Design the front one of two cross plates that join a drone's side beams at the tail; 100 a year. It also carries the power equipment.

Datum: centre line, beams' mid-height; sizes in mm, minus is down.

- Beams 25 × 50 at ±152.5 pass through.
- Hinge blocks: M8 at ±172, ±29.
- Spacers to the second plate: M4 at (±62, -36), (±122, -72), (±58, -104).
- Main switch: M4 from the front at (±27, -50), (±27, -98).
- Battery socket 44 × 20 at (0, -122), M3 at ±29.
- Circuit board: M3 at ±45.5, -39.5 and -102.5.
- Cover: M3 at (±118, -30), (±72, -80).
- Cables: 20 mm grommet holes at (±72, -56).

Nothing behind the M3 screws can hold a nut. Each rotor lifts up to 480 N, 650 mm outboard of its beam; the second plate takes half. Wet outdoors.

Lift bends the plate with 480 N × 0.65 m / 2 = 156 N m, constant between the beams. A flat plate on edge carries that well, and laser cutting gives its outline and larger openings in one pass.

I choose 3 mm 7075, anodised after tapping, because the bare alloy pits in the wet. The thickness gives the M3 screws six turns of thread, which are drilled and tapped after cutting, so no nuts are needed. The plate is shallowest about 104 mm from the centre, where some 83 mm of depth leaves a stress of 46 MPa. That is far below what 7075 bears.

The outline follows the equipment. It drops to -150 in the middle to hold switch, board and socket, and its upper edge dips to -26 there, because nothing needs carrying above. At the sides it rises to +40 to surround the beams and reach the upper M8 screws.

The beam openings have 0.3 mm of room all round, so the plate slides along both beams. The socket's window has 0.5 mm.

The part in CadQuery (millimetres):

```python
"""Rear bulkhead."""

import cadquery as cq

BEAM_X = 152.5
BEAM_W = 25
BEAM_H = 50
BEAM_R = 2
PLATE_T = 3
PLATE_BOLT_X, PLATE_BOLT_Z = 172, 29
REAR_PLATE = [(0, -150), (41, -150, 10), (84, -94, 12), (145, -84, 20), (180, -62, 10), (180, 40, 5), (120, 40, 6), (104, -8, 10), (85, -8, 20), (53, -26, 20), (0, -26)]
REAR_SPACERS = [(s * x, z) for s in (1, -1) for x, z in ((62, -36), (122, -72), (58, -104))]
POWER_COVER_SCREWS = [(s * x, z) for s in (1, -1) for x, z in ((118, -30), (72, -80))]
POWER_BOARD_Z = -71
POWER_BOARD_HOLES = [(x, y) for x in (-45.5, 45.5) for y in (-31.5, 31.5)]
SWITCH_SCREWS = [(x, z) for x in (-27, 27) for z in (-50, -98)]
INLET_Z = -122
INLET = (44, 20)
INLET_SCREW = 29
LOOM_HOLES = [(-72, -56), (72, -56)]
LOOM_HOLE_D = 20
CLEAR = {2.5: 2.9, 3: 3.4, 4: 4.5, 5: 5.5, 6: 6.6, 8: 8.6}


def both_sides(half):
    """A whole outline from its right half, which starts and ends on the centre line."""
    return [*half[1:-1], *((-p[0], *p[1:]) for p in half[-2:0:-1])]


def outline(points):
    """A plate through corners (x, y) or (x, y, radius)."""
    body = cq.Workplane("XY").polyline([p[:2] for p in points]).close().extrude(PLATE_T)
    for x, y, *radius in points:
        if radius:
            corner = cq.selectors.NearestToPointSelector((x, y, PLATE_T / 2))
            body = body.edges(corner).fillet(radius[0])
    return body


def bulkhead(half, spacers):
    """What all bulkheads share: the outline, the openings for the beams and the screw holes."""
    beams = (
        cq.Workplane("XY")
        .rarray(2 * BEAM_X, 1, 2, 1)
        .rect(BEAM_W + 0.6, BEAM_H + 0.6)
        .extrude(PLATE_T)
        .edges("|Z")
        .fillet(BEAM_R)
    )
    return (
        outline(both_sides(half))
        .cut(beams)
        .rarray(2 * PLATE_BOLT_X, 2 * PLATE_BOLT_Z, 2, 2)
        .circle(CLEAR[8] / 2)
        .cutThruAll()
        .pushPoints(spacers)
        .circle(CLEAR[4] / 2)
        .cutThruAll()
    )


INNER_TAPS = [*POWER_COVER_SCREWS, *((x, y + POWER_BOARD_Z) for x, y in POWER_BOARD_HOLES), (-INLET_SCREW, INLET_Z), (INLET_SCREW, INLET_Z)]

inlet = (
    cq.Workplane("XY")
    .center(0, INLET_Z)
    .rect(INLET[0] + 1, INLET[1] + 1)
    .extrude(PLATE_T)
    .edges("|Z")
    .fillet(4)
)

plate = (
    bulkhead(REAR_PLATE, REAR_SPACERS)
    .cut(inlet)
    .pushPoints(LOOM_HOLES)
    .circle(LOOM_HOLE_D / 2)
    .cutThruAll()
    .pushPoints(INNER_TAPS)
    .circle(3 / 2)
    .cutThruAll()
    .pushPoints(SWITCH_SCREWS)
    .circle(CLEAR[4] / 2)
    .cutThruAll()
)

result = plate
```
